Top half of a 31 g toy quadcopter: it roofs the body, keeps flat hands off four propellers and joins the lower frame. Origin on the floor at the craft's centre; x to the tail, z up, mm.
- Rotor axes x ±24.6, y ±25.1. Propellers 30.2 across, blades z 19.8 to 23.8, hub tips 25.5.
- Frame seam z 21.4. Lower rings: radius 16.4 to 17.35, z 14.3 to 16.7. Rear right ring, angles from +x, others mirrored: slots 3.8 wide at 31° and 110°, radius 14.95 to 16.35; eyelet at 308°, radius 15.6, top z 15.5, for a 1.2 x 4 screw from below. Astride the eyelet the ring is cut away outside radius 16.25, 6.3 wide, for a post's foot.
- Frame's duct walls reach up to the seam from 156.5° (front cages 171°) to 295°. At 214.5° a notch 2.4 wide passes the motor's leads; close it down to z 17.8.
- Infrared domes, 3 mm across, lie half in the shell with their axes at z 21.4: one in each wing's edge at x 0, y ±28.3, aimed 15° toward the nose, and one in the tail's face at x 34.8, y 0.
- Power button: 4.2 cap at x 22.7, with a neck 2.8 wide back to x 26.5; root with 1.3 holes at x 31.9, y ±3.4, underside z 23.7.
- Circuit board's foam at x 26, y -4.8: press down to z 22.3.
- Falls 2 m onto hard floors.
- 200,000 a year.

One piece must roof the body and guard four rotors, so I mould it in ABS, with walls of 0.9 to 1.1 mm, the least that fill. Where the walls meet inside, corners get a 0.5 mm radius, so that a knock starts no crack there. The sides of the posts and of the grille's forks get the same radius where they meet the rim, because a 2 m fall loads those corners too, and a sharp one can start a crack. The forks are nearly round, so each is squared toward its end to carry the radius.

Over each rotor stands a three-pointed star with a hoop. Its underside is 1.4 mm above the hub's tip. The arms fork before they reach the rim, and the forks pass either side of the hook at 31°. Mould steel from above can therefore reach that barb, and no slide is needed.

Two posts per cage run down as 0.9 mm tongues with 0.5 mm square barbs, which catch under the frame's slots. The third ends in a 2.8 mm boss with a 1.0 mm pilot. The boss's top is at z 18.3, 1.5 mm below the blades. Post ribs stay at radius 16.15 beside the tips, 1.0 mm clear.

Two 1.2 mm pegs pass through the button's root and are melted into heads. A rib reaches down to z 22.3 to press the foam.

The model, in CadQuery:

```python
"""Upper shell."""

from math import asin, atan2, cos, hypot, radians, sin, sqrt, tan
import cadquery as cq

WALL, SPINE_WALL = 0.9, 0.95  # the least that fill in ABS
ROOF = 0.95
END_WALL = 1.1
RIB_T = 1.1
INSIDE_R = 0.5  # where the shell's walls meet inside, and where posts and forks meet the rim
DRAFT = 0.6
SHUT_OFF = 3
SEAM_Z = 21.4  # upper shell on lower frame
ROTOR_X, ROTOR_Y = 24.6, 25.1
DUCT_R, DUCT_OUT_R, RIM_R = 16.55, 17.5, 17.9
RIM_Z, RIM_LOW_Z, BEAD_Z = 25.5, 23.9, 24.7
RING_OUT_R = 17.35
RING_Z, RING_LOW_Z = 16.7, 14.3
LATCH_ANGLES, SCREW_ANGLE, CHANNEL_ANGLE = (31, 110), 308, 214.5
DUCT_START = {1: 156.5, -1: 171}  # rear and front cages
DUCT_END = 295
POST_R, POST_TOP_Z = 16.35, 24
LATCH_POST_W, SCREW_POST_W = (7, 5.8), (6.1, 5.9)  # at the rim, at the foot
TONGUE_W, TONGUE_R, TONGUE_T, BARB, TONGUE_END_Z = 3.5, 15.05, 0.9, 0.5, 13.3
HOOK_PLAY, TONGUE_TAPER = 0.15, 0.2
RIB_R, RAMP_Z = 16.15, (17.2, 19.2)  # the rib that carries the tongue
EYE_R, EYE_TOP_Z, BOSS_TOP_Z = 15.6, 15.5, 18.3  # the boss stays 1.5 under the blade tips
POST_PLAY = 0.2
STAR_ANGLES = (30, 150, 270)
PEAK_Z, STAR_LOW_Z = 28.7, 26.9
RIDGE_FALL, ROOF_FALL, UNDER_FALL = 0.145, 0.6, 0.1  # mm a mm
ARM_W, ARM_TIP_W, ARM_R, STAR_BLEND_R = 1.9, 1.05, 11.7, 1.5
FORK_R, FORK_Z, FORK_ANGLE, FORK_END_R = 11.2, 26.4, 20.5, 17
BAR_W, BAR_H = 0.95, 1.2
HOOP_R, HOOP_Z = 5.8, 26.7
NOSE_X, TAIL_X, SPINE_Y, TAIL_CORNER_R, SPINE_EDGE_R = -32, 34.8, 8.45, 2.2, 0.6
CROWN = [(-33, 22.9), (-23, 26.8), (-12, 30.3), (-2, 32.4), (6, 33), (12, 32.6), (18, 31.3), (26, 28.5), (36, 24.2)]  # x, z
RAIL_Y, RAIL_W, RAIL_H, RAIL_END_X = 6.6, 1, 0.35, 33
CHEEK_Y = 7.3
WING_Y = 28.3
WING_SWEEP = 15
BLEND = [(-22, 26, 8.8), (-13.5, 28.9, 9.6), (-5, 30.4, 11.1), (1, 30.5, 12.6), (7, 29.9, 14.6), (12, 28.7, 15.6), (16.5, 27, 14.6), (20, 25.6, 12.4)]  # x, top z, foot y
ROOF_ROOM_X = (-21.8, 19.8)
NOTCH_W = 2.4
SHUTTER_Z = 17.8
BUTTON_X = 22.7
BUTTON_D = 4.2
NECK_W = 2.8
NECK_END_X = 26.5
BUTTON_GAP = 0.4
ANCHOR_X = 31.9
ANCHOR_Y = 3.4
ANCHOR_Z = 23.7
PEG_D, STAKE_D, STAKE_H = 1.2, 2, 0.4
LED_D = 3
LED_L = 5.2
LED_OUT = 1.2
LED_PLAY = 0.1
PILOT_D = 1
BOSS_D = 2.8
BOARD_Z = 20.3
BOARD_T = 0.6
TAIL_PAD_AT, TAIL_PAD_SQUEEZE = (26, -4.8), 0.6  # a rib of the shell presses its tail down through foam
FOAM_SIZE = (4, 4, 2)
BAY_Y = SPINE_Y - WALL
CEILING_Z = RIM_Z - WALL
BOARD_TOP_Z = BOARD_Z + BOARD_T
TAIL = cq.Plane((TAIL_X, 0, SEAM_Z), (0, 1, 0), (1, 0, 0))
FLANKS = [cq.Plane((0, s * WING_Y, SEAM_Z), (-s * cos(radians(WING_SWEEP)), -sin(radians(WING_SWEEP)), 0), (-sin(radians(WING_SWEEP)), s * cos(radians(WING_SWEEP)), 0)) for s in (1, -1)]


def polar(r, angle):
    return r * cos(radians(angle)), r * sin(radians(angle))


def turned(outline, start=0, end=360):
    """An outline of (r, z), revolved about z."""
    part = cq.Workplane("XZ").polyline(outline).close().revolve(end - start, (0, 0, 0), (0, 1, 0))
    return at_angle(part, start)


def prism(outline, z0, z1, draft=DRAFT):
    """An outline of (x, y) at z0, drawn up to z1 and narrowing by the draft."""
    return cq.Workplane("XY", origin=(0, 0, z0)).polyline(outline).close().extrude(z1 - z0, taper=draft)


def block(x0, x1, y0, y1, z0, z1, draft=DRAFT):
    if draft < 0:  # drawn from its wide end, which keeps the corners sharp
        grow = abs(z1 - z0) * tan(radians(-draft))
        return block(x0 - grow, x1 + grow, y0 - grow, y1 + grow, z1, z0, -draft)
    return (
        cq.Workplane("XY", origin=((x0 + x1) / 2, (y0 + y1) / 2, z0))
        .rect(x1 - x0, y1 - y0)
        .extrude(z1 - z0, taper=draft)
    )


def peg(d, z0, z1, draft=DRAFT):
    """A round post or core pin, d across at z0."""
    return turned([(0, z0), (d / 2, z0), (d / 2 - abs(z1 - z0) * tan(radians(draft)), z1), (0, z1)])


def slab(outline, half):
    """An outline of (x, z), drawn to both sides along y."""
    return cq.Workplane("XZ").polyline(outline).close().extrude(half, both=True)


def bar(outline, x0, x1):
    """An outline of (y, z), drawn along x."""
    return cq.Workplane("YZ", origin=(x0, 0, 0)).polyline(outline).close().extrude(x1 - x0)


def wedge(widths, z0, z1, reach=20):
    """Along +x, with the first width at z0 and the second at z1."""
    return bar([(-widths[0] / 2, z0), (widths[0] / 2, z0), (widths[1] / 2, z1), (-widths[1] / 2, z1)], 0, reach)


def at_angle(shape, angle):
    return shape.rotate((0, 0, 0), (0, 0, 1), angle)


def both_sides(shape):
    return shape.newObject([shape.val(), shape.mirror("XZ").val()])


def in_cages(shape, ends=(1, -1)):
    """A feature of the rear right cage, in each cage at those ends."""
    rear = shape.translate((ROTOR_X, ROTOR_Y, 0))
    return shape.newObject([copy for end in ends for copy in both_sides(rear if end > 0 else rear.mirror("YZ")).vals()])


def whole(half):
    return half + [(x, -y) for x, y in reversed(half)]


def wing_edge(x, inset=0):
    return x, WING_Y + x * tan(radians(WING_SWEEP)) - inset / cos(radians(WING_SWEEP))


def deck_outline():
    """Wings and cheeks in plan; the corners lie within the ducts."""
    return whole([(31.8, 10.2), (ROTOR_X, ROTOR_Y), wing_edge(9.5), wing_edge(-9), (-ROTOR_X, ROTOR_Y), (NOSE_X, 10.2)])


def wing_room_outline(front, rear):
    return whole([(rear, 20), wing_edge(9.5, WALL), wing_edge(-9, WALL), (front, 20)])


def spine_plan(z1):
    """The spine in plan at the seam, drawn to z1 with draft."""
    plan = cq.Sketch().rect(TAIL_X - NOSE_X, 2 * SPINE_Y).vertices(">X").fillet(TAIL_CORNER_R)
    return (
        cq.Workplane("XY", origin=((TAIL_X + NOSE_X) / 2, 0, SEAM_Z))
        .placeSketch(plan)
        .extrude(z1 - SEAM_Z, taper=DRAFT)
    )


def bay_plan(wall, ends, z1):
    """The room in the spine, drawn likewise. At the nose it follows the ducts, and cores out the cheeks."""
    front, rear, side = NOSE_X + ends, TAIL_X - ends, SPINE_Y - wall
    r = ROTOR_Y - side
    cheek_y = ROTOR_Y - sqrt(r ** 2 - (front + ROTOR_X) ** 2)
    half_arc = asin((-ROTOR_X - front) / r) / 2
    mid_x, mid_y = -ROTOR_X - r * sin(half_arc), ROTOR_Y - r * cos(half_arc)
    outline = (
        cq.Workplane("XY")
        .moveTo(-ROTOR_X, -side)
        .lineTo(rear, -side)
        .lineTo(rear, side)
        .lineTo(-ROTOR_X, side)
        .threePointArc((mid_x, mid_y), (front, cheek_y))
        .lineTo(front, -cheek_y)
        .threePointArc((mid_x, -mid_y), (-ROTOR_X, -side))
        .wire()
    )
    plan = (
        cq.Sketch()
        .face(outline.val())
        .vertices(">X")
        .fillet(TAIL_CORNER_R - wall)
        .reset()
        .vertices("<X")
        .fillet(INSIDE_R + 0.2)
    )
    return cq.Workplane("XY", origin=(0, 0, SEAM_Z)).placeSketch(plan).extrude(z1 - SEAM_Z, taper=DRAFT)


def under_crown(lift, y0=-10, y1=10):
    """All that lies under the spine's arch, raised by lift."""
    return (
        cq.Workplane("XZ", origin=(0, y1, 0))
        .spline([(x, z + lift) for x, z in CROWN])
        .lineTo(CROWN[-1][0], 15)
        .lineTo(CROWN[0][0], 15)
        .close()
        .extrude(y1 - y0)
    )


def dome_seat(plane, depth):
    """Room for a dome's body, from the face inward."""
    return cq.Workplane(plane).workplane(offset=-depth).circle((LED_D + LED_PLAY) / 2).extrude(depth + 2)


def keyhole(gap, z0, z1):
    """The cap's outline, or with a gap its opening, which is widest in front, where the cap swings to."""
    length = NECK_END_X - BUTTON_X + gap
    return (
        cq.Workplane("XY", origin=(BUTTON_X - gap / 2, 0, z0))
        .circle(BUTTON_D / 2 + gap)
        .extrude(z1 - z0)
        .moveTo(length / 2, 0)
        .rect(length, NECK_W + 2 * gap)
        .extrude(z1 - z0)
    )


def fork_root(start, end):
    """Squares a fork toward its end, and leads its sides into the rim with a radius."""
    way = end - start
    flat = cq.Vector(way.x, way.y, 0)
    side = flat.cross(cq.Vector(0, 0, 1)).normalized() * (BAR_W / 2 - 0.03)
    near, low, high = start + flat * 0.4, RIM_LOW_Z + 0.05, RIM_Z - 0.05
    # A piece of ring that lies within the rim, and the fork's neck
    ring = turned([(DUCT_R + 0.02, low), (RIM_R - 0.5, low), (RIM_R - 0.5, high), (DUCT_R + 0.02, high)], FORK_ANGLE - 8, FORK_ANGLE + 8)
    neck = prism([(at.x, at.y) for at in (near + side, end + side, end - side, near - side)], low, high, 0)
    root = ring.union(neck).edges("|Z").filter(lambda e: (e.Center() - end).Length < 1.5).fillet(INSIDE_R)
    # From the side it follows the fork, and grows out of it toward the rim
    profile = [(share * flat.Length, share * way.z + half) for share, half in ((0.5, -0.27), (1.1, -BAR_H / 2), (1.1, BAR_H / 2), (0.5, 0.27))]
    return root.intersect(cq.Workplane(cq.Plane(start, flat, side)).polyline(profile).close().extrude(3, both=True))


def grille():
    """Three-pointed star with forked ends, and the hoop under it."""
    arm = prism([(0, -ARM_W / 2), (ARM_R, -ARM_TIP_W / 2), (ARM_R, ARM_TIP_W / 2), (0, ARM_W / 2)], RIM_Z - 1, RIM_Z + 5, 0)
    star = (
        arm.union(at_angle(arm, 120))
        .union(at_angle(arm, 240))
        .edges("|Z")
        .filter(lambda e: hypot(e.Center().x, e.Center().y) < ARM_W)
        .fillet(STAR_BLEND_R)
    )
    above = cq.Workplane(cq.Plane((0, 0, PEAK_Z), normal=(RIDGE_FALL, ROOF_FALL, 1))).rect(60, 60).extrude(10)
    below = cq.Workplane(cq.Plane((0, 0, STAR_LOW_Z), normal=(UNDER_FALL, 0, 1))).rect(60, 60).extrude(-10)
    start, end = cq.Vector(FORK_R, 0, FORK_Z), cq.Vector(*polar(FORK_END_R, FORK_ANGLE), BEAD_Z)
    way = end - start
    fork = cq.Workplane(cq.Plane(start, way.cross(cq.Vector(0, 0, 1)), way)).slot2D(BAR_H, BAR_W, 90).extrude(way.Length)
    half_arm = (
        star.intersect(prism([(0, 0), (2 * ARM_R, 0), polar(2 * ARM_R, 60)], RIM_Z - 2, RIM_Z + 6, 0))
        .cut(above)
        .cut(below)
        .union(fork)
        .union(fork_root(start, end))
        .intersect(block(-1, 20, 0, 20, 20, 33, 0))
    )
    forked_arm = half_arm.union(half_arm.mirror("XZ"))
    part = cq.Workplane("XZ").moveTo(HOOP_R, HOOP_Z).slot2D(BAR_H, BAR_W, 90).revolve(360, (0, 0, 0), (0, 1, 0))
    for angle in STAR_ANGLES:
        part = part.union(at_angle(forked_arm, angle))
    return part


def post(widths, foot_z):
    """Its sides run into the rim's underside with a radius."""
    inner = POST_R + (POST_TOP_Z - foot_z) * tan(radians(DRAFT))
    top, foot, low = widths[0] / 2, widths[1] / 2, RIM_LOW_Z + 0.02
    edge = top + INSIDE_R + 0.05
    return (
        bar([(-edge, POST_TOP_Z), (-edge, low), (-top, low), (-foot, foot_z), (foot, foot_z), (top, low), (edge, low), (edge, POST_TOP_Z)], 0, 20)
        .edges("|X")
        .filter(lambda e: e.Center().z > RIM_LOW_Z and abs(e.Center().y) < top + 0.1)
        .fillet(INSIDE_R)
        .intersect(turned([(POST_R, POST_TOP_Z), (DUCT_OUT_R - 0.05, POST_TOP_Z), (RING_OUT_R - 0.05, foot_z), (inner, foot_z)], -20, 20))
    )


def rib_flanks(width):
    """The sides of a post's rib, that far apart at its foot. They lean, so that the mould shuts on them."""
    low, high = TONGUE_END_Z, PEAK_Z
    return wedge([width + 2 * (z - RING_Z) * tan(radians(SHUT_OFF)) for z in (high, low)], high, low)


def latch_post():
    """A post whose rib runs on as a barbed tongue."""
    back, hook_z = TONGUE_R + TONGUE_T, RING_LOW_Z - HOOK_PLAY
    rib = [(RIB_R + 0.06, POST_TOP_Z), (RIB_R, RAMP_Z[1]), (TONGUE_R + 0.04, RAMP_Z[0]), (TONGUE_R, hook_z), (TONGUE_R - BARB, hook_z), (TONGUE_R - BARB, hook_z - 0.2),
           (TONGUE_R + 0.1, TONGUE_END_Z), (back - TONGUE_TAPER, TONGUE_END_Z), (back, RING_Z), (DUCT_R, RING_Z), (DUCT_R, POST_TOP_Z)]
    return slab(rib, TONGUE_W).intersect(rib_flanks(TONGUE_W)).union(post(LATCH_POST_W, RING_Z))


def eye_pilot():
    return peg(PILOT_D, EYE_TOP_Z, BOSS_TOP_Z + 0.6, 0).translate((EYE_R, 0, 0))


def screw_post():
    """A post whose foot is let into the lower ring, astride the eyelet."""
    half = BOSS_D / 2 + POST_PLAY
    return (
        slab([(RIB_R, RING_Z), (DUCT_R, RING_Z), (DUCT_R, POST_TOP_Z), (RIB_R + 0.08, POST_TOP_Z)], BOSS_D)
        .intersect(rib_flanks(BOSS_D))
        .union(post(SCREW_POST_W, RING_LOW_Z))
        .cut(block(EYE_R, RIM_R, -half, half, EYE_TOP_Z, RING_LOW_Z, -DRAFT))
        .union(peg(BOSS_D, BOSS_TOP_Z, EYE_TOP_Z).translate((EYE_R, 0, 0)))
        .cut(eye_pilot())
    )


def shutter():
    """A tongue that closes the duct's notch over the motor's leads."""
    half = NOTCH_W / 2 - 0.15
    return block(DUCT_R + 0.05, DUCT_OUT_R - 0.08, -half, half, SEAM_Z, SHUTTER_Z)


def rim():
    return (
        cq.Workplane("XZ")
        .moveTo(RIM_R - 0.3, RIM_Z)
        .threePointArc((RIM_R, BEAD_Z), (RIM_R - 0.35, RIM_LOW_Z))
        .lineTo(DUCT_R - 0.4, RIM_LOW_Z)
        .lineTo(DUCT_R - 0.4, RIM_Z)
        .close()
        .revolve(360, (0, 0, 0), (0, 1, 0))
    )


def blend(inset, rows):
    """The hollow sweep from the spine's flank down to a wing."""
    sections = []
    for x, top, foot in rows:
        level = cos(atan2(top - RIM_Z, foot - SPINE_Y + 0.5)) ** 2  # where it lies flat, the wall is taken off its height
        y0, z0, y1, z1 = SPINE_Y - 0.3 - inset, top + 0.1 - max(level, 0.5) * inset, foot + 0.2 - 0.4 * inset, RIM_Z - 0.08 - inset
        section = (
            cq.Workplane("YZ", origin=(x, 0, 0))
            .bezier([(y0, z0), (y0 + 0.25 * (y1 - y0), z1 + 0.27 * (z0 - z1)), (y1, z1)])
            .lineTo(y1, z1 - 0.4)
            .lineTo(y0 - 0.4, z1 - 0.4)
            .lineTo(y0 - 0.4, z0)
            .close()
        )
        sections.append(section.val())
    return cq.Workplane(obj=cq.Solid.makeLoft(sections))


def wing_hollow():
    """Under the right wing and its blend."""
    part = (
        prism(wing_room_outline(*ROOF_ROOM_X), SEAM_Z, CEILING_Z)
        .union(blend(WALL, BLEND))
        .intersect(block(*ROOF_ROOM_X, 0, 2 * WING_Y, SEAM_Z, 33))
        .cut(in_cages(peg(2 * DUCT_OUT_R, SEAM_Z, 33, -DRAFT)))
    )
    ducts = part.faces("%CONE").edges().filter(lambda e: e.positionAt(0.5).z > CEILING_Z - 0.1 and e.Length() > 3)
    flank = part.edges().filter(lambda e: e.positionAt(0.5).z > SEAM_Z + 1 and e.positionAt(0.5).y > ROTOR_Y)
    return ducts.add(flank).fillet(INSIDE_R)


def shell_room():
    """The hollow under spine, blends and wings. Its corners are rounded, so that a knock starts no crack."""
    return (
        bay_plan(SPINE_WALL, END_WALL, 36)
        .intersect(under_crown(-ROOF))
        .faces(">Z")
        .edges()
        .fillet(INSIDE_R)
        .union(both_sides(wing_hollow()))
    )


def tail_rib():
    """Presses on the foam at the board's tail."""
    (x, y), low = TAIL_PAD_AT, BOARD_TOP_Z + FOAM_SIZE[2] - TAIL_PAD_SQUEEZE
    return block(x - RIB_T / 2, x + RIB_T / 2, -BAY_Y - 0.2, y + 1, low, 33, -DRAFT).intersect(under_crown(-ROOF / 2))


def button_pegs():
    """Two pegs through the button's root, with their ends melted into heads."""
    outline = [(0, 33), (PEG_D / 2, 33), (PEG_D / 2, ANCHOR_Z), (STAKE_D / 2, ANCHOR_Z), (STAKE_D / 2, ANCHOR_Z - STAKE_H), (0, ANCHOR_Z - STAKE_H)]
    one = turned(outline).translate((ANCHOR_X, ANCHOR_Y, 0)).intersect(under_crown(-ROOF / 2))
    return both_sides(one)


def shell():
    spine = (
        spine_plan(36)
        .intersect(under_crown(0))
        .faces(">Z")
        .edges()
        .filter(lambda e: e.Center().x > NOSE_X + 1)
        .fillet(SPINE_EDGE_R)
    )
    rail = (
        under_crown(RAIL_H, RAIL_Y, RAIL_Y + RAIL_W)
        .intersect(block(NOSE_X + 0.3, RAIL_END_X, 0, SPINE_Y, SEAM_Z, 36, 0))
        .faces(">Z")
        .edges()
        .chamfer(RAIL_H / 2)
        .cut(under_crown(-ROOF / 2))
    )
    posts = [at_angle(latch_post(), angle) for angle in LATCH_ANGLES] + [at_angle(screw_post(), SCREW_ANGLE), at_angle(shutter(), CHANNEL_ANGLE)]
    # Wings, spine and ducts
    part = (
        prism(deck_outline(), SEAM_Z, RIM_Z)
        .cut(block(NOSE_X - 1, TAIL_X, -CHEEK_Y, CHEEK_Y, SEAM_Z, RIM_Z, 0))
        .union(spine)
        .union(both_sides(rail))
        .union(both_sides(blend(0, BLEND)))
        .union(in_cages(rim()))
    )
    wall = [(DUCT_R - 0.2, SEAM_Z), (DUCT_OUT_R - 0.03, SEAM_Z), (DUCT_OUT_R, POST_TOP_Z), (DUCT_R - 0.2, POST_TOP_Z)]
    for end, start in DUCT_START.items():
        part = part.union(in_cages(turned(wall, start, DUCT_END + 5), [end]))
    part = (
        part.cut(in_cages(turned([(0, SEAM_Z), (DUCT_R + 0.02, SEAM_Z), (DUCT_R - 0.02, BEAD_Z), (DUCT_R + 0.03, 29), (0, 29)])))
        .cut(shell_room())
        .cut(keyhole(BUTTON_GAP, RIM_Z, 33))
    )
    # The button's pegs and the rib over the board
    part = part.union(button_pegs()).union(tail_rib())
    for plane in (*FLANKS, TAIL):
        part = part.cut(dome_seat(plane, LED_L - LED_OUT))
    # Grilles and posts
    for feature in (grille(), *posts):
        part = part.union(in_cages(feature))
    return part


result = shell()
```
